- Moves the water through a pool cleaner's filter and out of its top: at least 16 m³/h at 2,900 rpm.
- Datum: the upper end of the upright motor shaft.
- Shaft: 8 mm, with one flat 3 mm from the axis over the last 21.5 mm, and an M4 thread in its end.
- Duct round it: bore from 62.3 mm at the datum to 62.8 mm at 20 mm below.
- Fixed parts: the motor's seal housing ends 32 mm below the datum; the outlet's vanes start 16.5 mm above it.
- Motor torque: 0.33 N m steady, 0.4 N m while running up.
- Always turns the same way, counter-clockwise seen from above, in pool water with fine sand that passes the filter.
- 10,000 a year.

Much flow at little pressure calls for an axial impeller. Three helical blades, 60.5 mm across on a 15.5 mm hub, leave about 1 mm to the duct.

With a pitch of 58 mm they sweep 2,690 mm² x 58 mm x 48.3 turns/s = 7.5 l/s, or 27 m³/h. Slip may take 40% before the flow falls to 16; the real figure needs a test.

Each blade turns through 100°, so three fill 300° and none lies over the next. The mould can then open straight along the axis, without slides. PBT with 30% glass keeps the blades stiff and their size steady in water.

The hub is 23.5 mm high. A D-shaped bore takes 20.5 mm of the shaft, so the flat carries the torque, and a cone at its mouth leads the shaft in. The 3 mm left on top has a hole for an M4 screw that clamps the hub down.

The model, in CadQuery:

```python
"""Impeller. An axial impeller with helical blades, on the flat of the pump's shaft.
z is up, from the hub's lower end, which lies 20.5 mm below the shaft's upper end."""

import math
import cadquery as cq

FINE = 0.6  # degrees of draft on the hub and its bore
SHUT = 3.5  # degrees of draft where the mould's halves shut on each other
BOX_WALL = 3.5
BOX_Z = (80, 186)
PUMP_SHAFT = (8, 55)
MOUNT_T = 5
ROOF_UNDER = BOX_Z[1] - BOX_WALL
PUMP_FACE_Z = ROOF_UNDER - MOUNT_T
PUMP_FLATS = (3, 4)
IMPELLER_Z = 212
IMPELLER_D = 60.5
IMPELLER_HUB = (15.5, 23.5)
BLADES = 3
BLADE_SWEEP = 100
BLADE_PITCH = 58


def tan(degrees):
    return math.tan(math.radians(degrees))


def peg(d, length, draft=FINE):
    """A round boss or core pin, d across at its root on the XY plane."""
    return cq.Workplane(obj=cq.Solid.makeCone(d / 2, d / 2 - length * tan(draft), length))


def under_blades():
    return [blade(k, -25, 0, IMPELLER_HUB[0] / 2 - 1.5, IMPELLER_D / 2 + 8, 25 * tan(SHUT)) for k in range(BLADES)]


def blade(k, below, above, root, tip, flare=0):
    """Blade k: a radial section, carried along the helix. Both its ends lean, and its underside reaches out by flare."""
    sections = []
    for i in range(9):
        a = BLADE_SWEEP * i / 8
        z, turn, lean = 3.5 + a * BLADE_PITCH / 360, 360 * k / BLADES - a, (i / 4 - 1) * tan(SHUT)
        corners = ((root, below), (tip + flare, below), (tip, above), (root, above))
        section = cq.Wire.makePolygon([cq.Vector(r, lean * dz, z + dz) for r, dz in corners], close=True)
        sections.append(section.rotate(cq.Vector(0, 0, 0), cq.Vector(0, 0, 1), turn))
    return cq.Solid.makeLoft(sections)


d, high = IMPELLER_HUB
shaft_end = PUMP_FACE_Z + PUMP_SHAFT[1] - IMPELLER_Z

# each face of the hub is drafted toward the half that forms it
sectors = under_blades()
upper = peg(d, high).cut(cq.Workplane().newObject(sectors))
lower = peg(d, high).rotate((0, 0, 0), (1, 0, 0), 180).translate((0, 0, high))
lower_parts = [lower.intersect(cq.Workplane(obj=sector)).val() for sector in sectors]
hub = upper.union(cq.Workplane().newObject(lower_parts))

blades = [blade(k, -1.2, 1.2, d / 2 - 1, IMPELLER_D / 2) for k in range(BLADES)]

# the shaft's bore, with one flat
play = 0.1 + 2 * shaft_end * tan(FINE)
flat = PUMP_FLATS[0] + play / 2
beside_flat = (
    cq.Workplane("XZ")
    .polyline([(-d, 0), (flat, 0), (flat - shaft_end * tan(FINE), shaft_end), (-d, shaft_end)])
    .close()
    .extrude(d, both=True)
)
bore = peg(PUMP_SHAFT[0] + play, shaft_end).intersect(beside_flat)
lead_in = cq.Workplane(obj=cq.Solid.makeCone(PUMP_SHAFT[0] / 2 + 0.6, PUMP_FLATS[0], 1.6))

result = (
    hub.union(cq.Workplane().newObject(blades))
    .cut(bore)
    .cut(lead_in)
    .cut(cq.Workplane("XY").circle(2.25).extrude(high, both=True))
)
```
